Between a stand's steel ballast plate and the foot of its 14 mm steel spindle there is a gap of 8 mm. Fill it with something that adds as much weight as the space allows and keeps the spindle upright.

An M6 screw on the axis passes through and clamps the three together with about 5 kN; the joint must not settle over the years. A plastic shell curves in from above: level with the spindle's foot it begins 21.6 mm from the axis, and it must not be touched. The stand's head can put 3.6 N m of bending into the spindle. The space is closed but may be damp. 5,000 a year.

A joint that mustn't settle under 5 kN has to be metal throughout, and weight is wanted as well, so this is a plain steel disc. It is laser-cut from 8 mm S235 plate, which fills the gap without machining, and zinc plated against damp.

The diameter is 40 mm. That leaves 1 mm to the curved shell at the upper edge, measured square to it, and gives about 77 g. It also spreads the spindle's load over a much wider seat on the ballast than the 14 mm bar would have. The seat under the bar itself opens only at about 5,000 N × 2.1 mm = 10.5 N m, well above the 3.6 N m expected.

The hole is 6.6 mm, a clearance for M6. The faces stay as rolled, and the edge is plain.

The model, in CadQuery:

```python
"""Ballast disc."""

import cadquery as cq

PLATE_T = 8
BOLT_HOLE = 6.6
DISC_D = 40  # leaves 1 mm to the plastic shell at the upper edge
bore = BOLT_HOLE
outside = DISC_D
thickness = PLATE_T

result = (
    cq.Workplane("XY")
    .circle(outside / 2)
    .circle(bore / 2)
    .extrude(thickness)
)
```
